Operators reach the racks of a sampling robot through a see-through door at the end of its hood, 60 a year. Distances run from the hinge axis, heights from the base's top. Two hinges have M4 screws 11 mm from the axis, at heights 128 and 159, and 382 and 413 mm; their barrels need the first 3 mm. The door closes against a post that covers 304.5 to 316.5 mm. In the post a 6 x 3 mm catch magnet sits at 310.5 mm, height 90, and a magnetic switch at the same distance, height 28; each needs a magnet opposite. The front pane ends at 319.5 mm, and the lid's skirt hangs down to 544 mm. A knob takes an M4 screw. The hinges stop the door at 95 degrees and bear only about 16 N at the knob there.

Clear, flat and light describes a single acrylic sheet. At 3 mm it weighs 0.6 kg, and its weight pulls on the hinges with 5.9 N x 160 / 254 = 3.7 N sideways, which they bear easily.

The sheet is 313.5 x 539 mm. It starts just beyond the barrels, ends flush with the post, and clears the base by 2 mm and the lid's skirt by 3 mm.

The two magnets sit in 6.1 mm holes right through. They are as thick as the sheet, so they end flush and lie close to their partners. The hinge holes are 4.5 mm, with 5.7 mm of acrylic to the edge. The knob is near the free edge, 292 mm from the axis, where the catch opens with the least pull.

One laser cut makes outline and holes and leaves clear edges. The door has no stay of its own, so a hard push when it is fully open can break the hinges.

The model, in FreeCAD:

```python
"""Door, closed. The hinge axis stands at x = -3.5 and the door reaches from it toward -x; the base's top is at z = 20, and the post's face at y = 0."""

import FreeCAD as App
import Part
from FreeCAD import Vector

NY = Vector(0, -1, 0)
CLEAR = {2.5: 2.9, 3: 3.4, 4: 4.5, 5: 5.5, 10: 10.5}
PANE = 3
DECK = 20
FRAME_X = (-320, -308)
FRAME_MID = sum(FRAME_X) / 2
PANE_Z = (DECK + 2, 561)
HINGE_RISE = 3.5
LEAF_HOLE = 11
LEAF_PITCH = 31
DOOR_AXIS, DOOR_HINGES = (-HINGE_RISE, -PANE - HINGE_RISE), (163.5, 417.5)
DOOR_LEAF_Z = [z + s * LEAF_PITCH / 2 for z in DOOR_HINGES for s in (-1, 1)]
KNOB = (-296, 326)
CATCH = (FRAME_MID, 110)
DOOR_SWITCH = (FRAME_MID, 48)


def on_y(y, points):
    return [Vector(x, y, z) for x, z in points]


def drill(shape, points, way, d, depth):
    return shape.cut([Part.makeCylinder(d / 2, depth, p, way) for p in points])


def oblong(u, v, y, r):
    """A plate between limits in x, z and y, with round corners."""
    plate = Part.makeBox(u[1] - u[0], y[1] - y[0], v[1] - v[0], Vector(u[0], y[0], v[0]))
    corners = [e for e in plate.Edges if e.BoundBox.YLength > (y[1] - y[0]) / 2]
    return plate.makeFillet(r, corners)


door = oblong((FRAME_X[0], DOOR_AXIS[0] - 3), PANE_Z, (-PANE, 0), 2)
door = drill(door, on_y(0, [(DOOR_AXIS[0] - LEAF_HOLE, z) for z in DOOR_LEAF_Z] + [KNOB]), NY, CLEAR[4], PANE)
door = drill(door, on_y(0, [CATCH, DOOR_SWITCH]), NY, 6.1, PANE)

result = door
Part.show(result)
```
